This housing carries the three shafts of an oil-filled right-angle gearbox that runs at up to 90 °C; 2,500 are needed a year. Measured from the crossing of the output axis (x) and the motor axis (y), it takes 62 mm output bearings from 18 to 36 mm on either side with 62 x 7 seals outside them, 35 mm intermediate bearings from 22 to 33.75 mm on either side at y = 56 with 35 x 7 caps outside them, and at y = 111 an input unit with a 50 mm nose reaching 20 mm in and four M6 screws at ±25 mm. The output gear, 94.8 mm across and 27 wide, must go in whole from the end away from the motor; the belt loads one output bearing with 6.9 kN, and users bolt on with M8 at ±36.75 by ±45 mm on faces 65 mm from the output axis below, above and at that end. A cover with a gasket closes that end at y = -59 with six M4 screws, four at x = ±20 mm, 55 mm above and below the axis, and two level with it at x = ±28 mm; an M14 x 1.5 oil plug goes in from above at y = -42; and a flange can be screwed on round either output seal with four M6 on a 77 mm circle.

At 2,500 a year a die with slides pays, so the housing is die-cast in A380 and machined only at its seats, faces and holes. One core forms the gear room and draws out through the end. The room therefore tapers by 0.8° a side from a 47 x 101 mm mouth; at the output axis it is still 99 mm high, about 2 mm clear of the gear at top and bottom.

The case walls are only some 3 to 6 mm thick, too thin to hold a bearing. Bosses 74 and 45 mm across reach out to x = 46 and 44 to carry bearings, seals and caps. Both pairs of bearing bores run through without shoulders, which keeps the boring simple. Circlip grooves hold the bearings, with room for the shims that set them.

The upper and lower mounting pads are 8 mm thick, with milled flats behind them for nuts. The neck is bored to 50 mm, 21 mm deep, so the nose doesn't touch bottom.

CAD program (build123d, mm):

```python
"""Gear housing."""

import math
from build123d import *

UP = (Align.CENTER, Align.CENTER, Align.MIN)
DOWN = (Align.CENTER, Align.CENTER, Align.MAX)
LEAD = 0.5  # lead-in chamfer of shaft ends and bores
STOCK = 0.6  # machining stock on the die castings
PITCH = {3: 0.5, 4: 0.7, 6: 1, 8: 1.25, 10: 1.5}
OUTPUT_BEARING = (35, 62, 18)
MIDDLE_BEARING = (15, 35, 11.75)
SHIM = 0.5  # nominal: shims are picked to set preload, the pinion's depth and backlash
CENTRES = 56  # output to intermediate shaft
FOOT, FOOT_T = 65, 8  # axis to the pads' faces; their thickness
FOOT_X, FOOT_Y, FOOT_HOLE = 36.75, 45, 9
PAD_IN, PAD_OUT, PAD_NEAR, PAD_FAR, PAD_CORNER = 21.5, 45, 28.5, 61, 8.5
END_PAD_IN, END_PAD_LOW = 26.5, 35
WALL_X, BAND_Z = 27.5, 53.5  # outside of the case
RAIL_X, RAIL_Z, STEP_Z = 36, 60.5, 57.5
MOUTH_Y, MOUTH_W, MOUTH_H, MOUTH_R, ROOM_END = -59, 47, 101, 2.5, 104  # the room for the gears
RIM_Z, EAR_X = 62, 34
NECK_Y, NECK_T, NECK_W, NECK_R, CONE_Y, SWELL_Y = 111, 6, 71, 41.5, 79.5, 85  # the cone meets the top band at CONE_Y
NECK_BORE, NECK_BORE_Y, NECK_SCREW, NECK_BOSS_Y = 50, 90, 25, 91
BOSS_X, BOSS_D, MIDDLE_BOSS_X, MIDDLE_BOSS_D, NOOK = 46, 74, 44, 45, (35.7, 10.5)
LOBE_R, LOBE_D, LOBE_TAP = 38.5, 12, 13  # M6 holes for a side flange
PLUG_Y = -42
PLUG_Z = 58
PLUG_D = 14
BEARING_X, OUTPUT_BEARING_X = 22, 18  # inner faces of the intermediate and output bearings, each pair face to face
MIDDLE_BACK, OUTPUT_BACK = BEARING_X + MIDDLE_BEARING[2], OUTPUT_BEARING_X + OUTPUT_BEARING[2]
MIDDLE_CLIP, OUTPUT_CLIP = (37, 1.6, 1.5), (65, 2.15, 2)  # DIN 472: groove diameter, its width, the ring's thickness
MIDDLE_STOP, OUTPUT_STOP = MIDDLE_BACK + SHIM + MIDDLE_CLIP[2], OUTPUT_BACK + SHIM + OUTPUT_CLIP[2]  # the grooves' outer walls, on which the rings bear
NUT_SEAT_X, NUT_SEAT_W, NUT_SEAT_CUTTER = 28.5, 16, 8  # flats under the pads
COVER_W, COVER_H, COVER_EAR_W, COVER_EAR_H = 51.5, 124, 67, 68
COVER_SCREW_Z = 55
COVER_SCREWS = [(x * 20, z * COVER_SCREW_Z) for x in (-1, 1) for z in (-1, 1)] + [(-28, 0), (28, 0)]
COVER_TAP, NECK_TAP = 12, 15


def polar(r, angle):
    return r * math.cos(math.radians(angle)), r * math.sin(math.radians(angle))


def square(half):
    return [(x * half, y * half) for x, y in ((1, 1), (-1, 1), (-1, -1), (1, -1))]


FOOT_BOLTS = [(x * FOOT_X, y * FOOT_Y) for x in (-1, 1) for y in (-1, 1)]
LOBES = [polar(LOBE_R, 45 + 90 * k) for k in range(4)]


def outline(points, plane=Plane.XY, radius=0):
    """A closed outline on a plane, with its corners rounded to radius."""
    if sum(a[0] * b[1] - b[0] * a[1] for a, b in zip(points, points[1:] + points[:1])) < 0:
        points = points[::-1]
    with BuildSketch(plane) as sketch:
        Polygon(*points, align=None)
        if radius:
            fillet(sketch.vertices(), radius)
    return sketch.sketch


def rounded(width, height, radius, plane=Plane.XY, at=(0, 0)):
    with BuildSketch(plane) as sketch:
        with Locations(at):
            RectangleRounded(width, height, radius)
    return sketch.sketch


def mouth(d, z, depth, way=1, lead=LEAD):
    """The section of a flat-bottomed bore with a lead-in, which enters at z and runs toward way."""
    return outline([(0, z), (d / 2 + lead, z), (d / 2, z + way * lead), (d / 2, z + way * depth), (0, z + way * depth)], Plane.XZ)


def drill_depth(d, depth):
    """Depth of the full-size core hole under a thread of that depth."""
    return depth + 2 * PITCH[d]


def tapped(d, depth):
    """A blind tapped hole from z = 0 downward, with its core hole and the drill's point."""
    core, full = (d - PITCH[d]) / 2, drill_depth(d, depth)
    with BuildPart() as hole:
        revolve(outline([(0, 0), (d / 2, 0), (d / 2, -depth), (core, -depth), (core, -full), (0, -full - core * math.tan(math.radians(20)))], Plane.XZ), Axis.Z)
    return hole.part


def across(y):
    """The plane square to the motor's axis at y; its sketches are in x and z, and its normal is -y."""
    return Plane.XZ.offset(-y)


def gear_room():
    """The room for the gears: a drafted core that draws out through the end."""
    narrow = 2 * (ROOM_END - MOUTH_Y) * math.tan(math.radians(0.8))
    with BuildPart() as room:
        loft([rounded(MOUTH_W, MOUTH_H, MOUTH_R, across(MOUTH_Y)), rounded(MOUTH_W - narrow, MOUTH_H - narrow, MOUTH_R, across(ROOM_END))], ruled=True)
        revolve(outline([(0, MOUTH_Y), (cone_radius(MOUTH_Y), MOUTH_Y), (cone_radius(ROOM_END) - 5, ROOM_END), (0, ROOM_END)]), Axis.Y, mode=Mode.INTERSECT)
        with Locations(*[Plane((x, ROOM_END + 1, z), z_dir=(0, -1, 0)) for x, z in square(NECK_SCREW)]):  # bosses round the input unit's screws
            Cone(5.9, 5.4, ROOM_END + 1 - NECK_BOSS_Y, align=UP, mode=Mode.SUBTRACT)
    return room.part


def cone_radius(y):
    return NECK_R + (BAND_Z - NECK_R) * (NECK_Y - y) / (NECK_Y - CONE_Y)


def neck_core():
    with BuildPart() as core:
        revolve(outline([(0, NECK_BORE_Y + STOCK), (NECK_BORE / 2 - 1.1, NECK_BORE_Y + STOCK), (NECK_BORE / 2 - 0.45, NECK_Y + 3), (0, NECK_Y + 3)]), Axis.Y)
    return core.part


def rail_section(y, x, top, step):
    """The corner of the case: a step beside the top band, and the rail that ties the pads."""
    return outline([(PAD_IN - 0.7, top - 9), (WALL_X, top - 9), (WALL_X, top - 5.5), (x, top - 3.5), (x - 0.3, top), (WALL_X - 0.2, top), (WALL_X - 1, step), (PAD_IN, step)], across(y))


def housing_pads(stock):
    """One front and one rear pad, and the end pad that hangs from the front one."""
    under, cut = FOOT - FOOT_T - 0.7, PAD_OUT - PAD_CORNER
    rear = [(PAD_IN, PAD_NEAR), (cut, PAD_NEAR), (PAD_OUT, PAD_NEAR + PAD_CORNER), (PAD_OUT, PAD_FAR - PAD_CORNER), (cut, PAD_FAR), (PAD_IN, PAD_FAR)]
    front = [(PAD_IN, -PAD_NEAR), (cut, -PAD_NEAR), (PAD_OUT, -PAD_NEAR - PAD_CORNER), (PAD_OUT, MOUTH_Y - 5), (PAD_IN, MOUTH_Y - 5)]
    with BuildPart() as end:
        with BuildSketch(across(MOUTH_Y)) as face:
            with Locations((END_PAD_IN, END_PAD_LOW)):
                Rectangle(PAD_OUT - END_PAD_IN, FOOT + STOCK - END_PAD_LOW, align=Align.MIN)
            fillet(face.vertices().group_by(Axis.Y)[0].sort_by(Axis.X)[-1], 7)
        extrude(face.sketch, FOOT + MOUTH_Y + stock, taper=2)
        extrude(face.sketch, -3)
        split(bisect_by=Plane((PAD_OUT, MOUTH_Y + 1, 0), z_dir=(-0.03, -1, 0)))  # draft on its back
        extrude(outline([(PAD_OUT + 1, under + 1), (PAD_OUT + 1, FOOT + 1), (PAD_IN, FOOT + 1), (PAD_IN, under + 1)], across(MOUTH_Y)), -3, mode=Mode.SUBTRACT)
        extrude(outline([(-FOOT - 1, FOOT - 4), (-FOOT + 4, FOOT + 1), (-FOOT - 1, FOOT + 1)], Plane.YZ), PAD_OUT, mode=Mode.SUBTRACT)  # the broken top edge
        split(bisect_by=Plane.XY.offset(FOOT + stock), keep=Keep.BOTTOM)
    with BuildPart() as pads:
        for points in (rear, front):
            extrude(outline(points, Plane.XY.offset(under), 2.5), FOOT + stock - under, taper=1.5)
        split(bisect_by=across(MOUTH_Y), keep=Keep.BOTTOM)
        extrude(outline([(WALL_X, under), (PAD_OUT + 1, under), (PAD_OUT + 1, under + 0.5)], across(PAD_FAR + 1)), 2 * FOOT, mode=Mode.SUBTRACT)  # draft underneath
        add(end.part)
    return pads.part


def side_bosses(stock):
    """The bosses of the output and intermediate bearings, each blended into a patch of the side wall."""
    bosses = []
    for y, d, x, lobes in ((0, BOSS_D, BOSS_X + stock, LOBES), (CENTRES, MIDDLE_BOSS_D, MIDDLE_BOSS_X, [])):
        wall, high = Plane.YZ.offset(WALL_X - 1), x - WALL_X + 1
        with BuildPart() as boss:
            for at, size in [((y, 0), d)] + [(at, LOBE_D) for at in lobes]:
                with Locations(wall * Pos(at) * Rot(0, 0, 180 + math.degrees(math.atan2(at[1], at[0])))):
                    Cone(size / 2, size / 2 - high * math.tan(math.radians(1.2)), high, align=UP)
            if lobes:
                fillet([edge for edge in boss.edges() if edge.length < 1.1 * high and edge.bounding_box().size.X > 1 and abs(edge.center().Z) > 1], 3)
            extrude(rounded(d + 6, d + 6, 1, wall, (y, 0)), 1)
            fillet(boss.faces().filter_by(Plane.YZ).sort_by(Axis.X)[1].inner_wires()[0].edges(), 1.5)
        bosses.append(boss.part)
    return bosses


def top_boss(width, length, radius, at, top):
    """A drafted boss, blended into a patch of the top band."""
    under = Plane.XY.offset(BAND_Z - 1)
    with BuildPart() as boss:
        extrude(rounded(width, length, radius, under, at), top - BAND_Z + 1, taper=4)
        extrude(rounded(width + 2.6, length + 2.6, 1, under, at), 1)
        fillet(boss.faces().filter_by(Plane.XY).sort_by(Axis.Z)[1].inner_wires()[0].edges(), 1.2)
    return boss.part


def housing_casting(stock=0):
    """The housing as it leaves the die, with that stock on its flat machined faces."""
    flange_y = NECK_Y - NECK_T
    with BuildPart() as casting:
        with Locations((0, MOUTH_Y, 0)):
            Box(WALL_X, NECK_Y - MOUTH_Y, BAND_Z, align=Align.MIN)
        revolve(outline([(0, MOUTH_Y), (cone_radius(MOUTH_Y), MOUTH_Y), (NECK_R, NECK_Y), (0, NECK_Y)]), Axis.Y, mode=Mode.INTERSECT)
        # steps and rails along the corners, which slope down to the neck
        extrude(outline([(PAD_IN - 0.7, BAND_Z - 2), (WALL_X, BAND_Z - 2), (WALL_X, STEP_Z), (PAD_IN, STEP_Z)], across(PAD_FAR - 1)), PAD_FAR - 1 - MOUTH_Y)
        extrude(rail_section(PAD_NEAR + 1, RAIL_X, RAIL_Z, STEP_Z), 2 * PAD_NEAR + 2)
        loft([rail_section(PAD_FAR - 1, RAIL_X, RAIL_Z, STEP_Z), rail_section(flange_y + 1, RAIL_X - 3.5, NECK_W / 2 - 0.2, NECK_W / 2 - 0.7)], ruled=True)
        add(housing_pads(stock))
        # the rim round the end opening, with bosses for the cover's screws
        extrude(outline([(MOUTH_Y, BAND_Z - 1), (MOUTH_Y + 4.5, BAND_Z - 1), (MOUTH_Y + 4, RIM_Z), (MOUTH_Y, RIM_Z)], Plane.YZ), END_PAD_IN)
        add(top_boss(11, 24, 4.5, (20.5, -50), COVER_SCREW_Z + 4))
        extrude(outline([(0, MOUTH_Y), (EAR_X, MOUTH_Y), (EAR_X, MOUTH_Y + 4.5), (WALL_X, MOUTH_Y + 5), (0, MOUTH_Y + 5)]), END_PAD_LOW + 0.5)
        extrude(rounded(21, 11, 3, Plane.YZ.offset(WALL_X - 1), (-52.5, 0)), EAR_X - WALL_X, taper=3)
        add(top_boss(24.5, 36, 12, (0, PLUG_Y - 6), PLUG_Z))  # oil plug's boss
        with Locations((0, MOUTH_Y, 0)):  # the cover's seat
            Box(2 * END_PAD_IN, 10, FOOT, align=(Align.CENTER, Align.MAX, Align.MIN), mode=Mode.SUBTRACT)
            Box(2 * PAD_OUT, 10, 2 * END_PAD_LOW, align=(Align.CENTER, Align.MAX, Align.CENTER), mode=Mode.SUBTRACT)
        for boss in side_bosses(stock):
            add(boss)
        with Locations(*[Plane((WALL_X, NOOK[0], side * NOOK[1]), z_dir=(1, 0, 0)) for side in (1, -1)]):  # the nooks between them are rounded
            Cone(2.2, 2.9, BOSS_X - WALL_X + 1, align=UP, mode=Mode.SUBTRACT)
        # the neck: its square flange, the swelling round its bore and the bosses for the input unit's screws
        with BuildSketch(across(NECK_Y)) as neck:
            Polygon((0, 0), (NECK_W / 2, 0), (NECK_W / 2 - 0.6, NECK_W / 2), (0, NECK_W / 2), align=None)
            fillet(neck.vertices().group_by(Axis.Y)[-1].sort_by(Axis.X)[-1], 4)
        extrude(amount=NECK_T)
        loft([rounded(NECK_W - 2, NECK_W - 2, 4, across(flange_y)), rounded(2 * WALL_X - 2, 2 * WALL_X - 2, 4, across(flange_y - 1))], ruled=True)
        revolve(outline([(0, SWELL_Y), (WALL_X - 1, SWELL_Y), (WALL_X + 2, SWELL_Y + 4), (WALL_X + 2, flange_y), (0, flange_y)]), Axis.Y)
        extrude(outline([(NECK_BOSS_Y - 1, NECK_SCREW - 6), (NECK_Y - 1, NECK_SCREW - 6), (NECK_Y - 1, NECK_SCREW + 7), (NECK_BOSS_Y - 1, NECK_SCREW + 7)], Plane.YZ.offset(WALL_X - 1)), 5, taper=3)
        if stock:  # on the neck's face and the cover's seat
            extrude(casting.faces().filter_by(Plane.XZ).sort_by(Axis.Y)[-1], 2 * stock)
            split(bisect_by=Plane((0, NECK_Y + 1.6 * stock, 0), z_dir=(0, -1, -0.015)))
            extrude(cover_outline(across(MOUTH_Y)), stock)
        Box(FOOT, 4 * NECK_Y, 2 * FOOT, align=(Align.MIN, Align.CENTER, Align.MIN), mode=Mode.INTERSECT)
        mirror(about=Plane.YZ)
        mirror(about=Plane.XY)
        add(gear_room(), mode=Mode.SUBTRACT)
        extrude(rounded(MOUTH_W, MOUTH_H, MOUTH_R, across(MOUTH_Y)), 1, mode=Mode.SUBTRACT)
        add(neck_core(), mode=Mode.SUBTRACT)
        for side in (1, -1):  # cored bearing bores
            for y, d in ((0, OUTPUT_BEARING[1]), (CENTRES, MIDDLE_BEARING[1])):
                with Locations(Plane((side * (BOSS_X + 1), y, 0), z_dir=(-side, 0, 0))):
                    Cone(d / 2 - 0.3, d / 2 - 0.95, BOSS_X - PAD_IN + 3, align=UP, mode=Mode.SUBTRACT)
        if stock:  # the M6 holes are cored, and so is the oil plug's
            with Locations(*[Plane((side * (BOSS_X + stock), y, z), z_dir=(side, 0, 0)) for side in (1, -1) for y, z in LOBES],
                           *[Plane((x, NECK_Y + 1.5 * stock, z), z_dir=(0, 1, 0)) for x, z in square(NECK_SCREW)]):
                Cone(1.8, 2.35, 15, align=DOWN, mode=Mode.SUBTRACT)
            with Locations((0, PLUG_Y, PLUG_Z + stock)):
                Cone(10.5, 10.3, stock, align=DOWN)
                Cone(5.2, 5.8, 9, align=DOWN, mode=Mode.SUBTRACT)
    return casting.part


def cover_outline(plane=Plane.XY):
    with BuildSketch(plane) as sketch:
        Rectangle(COVER_W, COVER_H)
        Rectangle(COVER_EAR_W, COVER_EAR_H)
        fillet([v for v in sketch.vertices() if abs(v.Y) > COVER_EAR_H / 2 + 1 or abs(v.X) > COVER_W / 2 + 1], 2.5)
    return sketch.sketch


lobe_hole, cover_hole, neck_hole = tapped(6, LOBE_TAP), tapped(4, COVER_TAP), tapped(6, NECK_TAP)
with BuildPart() as housing:
    add(housing_casting())
    for side in (1, -1):
        for y, d, x, stop, clip in ((0, OUTPUT_BEARING[1], BOSS_X, OUTPUT_STOP, OUTPUT_CLIP), (CENTRES, MIDDLE_BEARING[1], MIDDLE_BOSS_X, MIDDLE_STOP, MIDDLE_CLIP)):
            plane = Plane((0, y, 0), z_dir=(side, 0, 0))
            revolve(plane * mouth(d, x, x, -1), Axis(plane.origin, plane.z_dir), mode=Mode.SUBTRACT)
            with Locations(plane.offset(stop)):
                Cylinder(clip[0] / 2, clip[1], align=DOWN, mode=Mode.SUBTRACT)
        with Locations(*[Plane((side * BOSS_X, y, z), z_dir=(side, 0, 0)) for y, z in LOBES]):
            add(lobe_hole, mode=Mode.SUBTRACT)
        with BuildSketch(Plane.YZ.offset(side * NUT_SEAT_X)):  # flats for the nuts
            with GridLocations(2 * FOOT_Y, 2 * (FOOT - FOOT_T) - NUT_SEAT_CUTTER, 2, 2):
                SlotOverall(NUT_SEAT_W + NUT_SEAT_CUTTER - 2, NUT_SEAT_CUTTER)
        extrude(amount=side * (PAD_OUT - NUT_SEAT_X), mode=Mode.SUBTRACT)
        with Locations(*[Plane((x, y, side * FOOT), z_dir=(0, 0, side)) for x, y in FOOT_BOLTS], *[Plane((x, -FOOT, side * FOOT_Y), z_dir=(0, -1, 0)) for x in (-FOOT_X, FOOT_X)]):
            Cylinder(FOOT_HOLE / 2, FOOT_T + 1.5, align=DOWN, mode=Mode.SUBTRACT)
    neck = Plane((0, NECK_Y, 0), z_dir=(0, 1, 0))
    revolve(neck * mouth(NECK_BORE, 0, NECK_Y - NECK_BORE_Y, -1, 1), Axis.Y, mode=Mode.SUBTRACT)
    with Locations(*[Plane((x, NECK_Y, z), z_dir=(0, 1, 0)) for x, z in square(NECK_SCREW)]):
        add(neck_hole, mode=Mode.SUBTRACT)
    with Locations(*[Plane((x, MOUTH_Y, z), z_dir=(0, -1, 0)) for x, z in COVER_SCREWS]):
        add(cover_hole, mode=Mode.SUBTRACT)
    with Locations((0, PLUG_Y, PLUG_Z)):
        Cylinder(PLUG_D / 2, 12, align=DOWN, mode=Mode.SUBTRACT)

result = housing.part
```
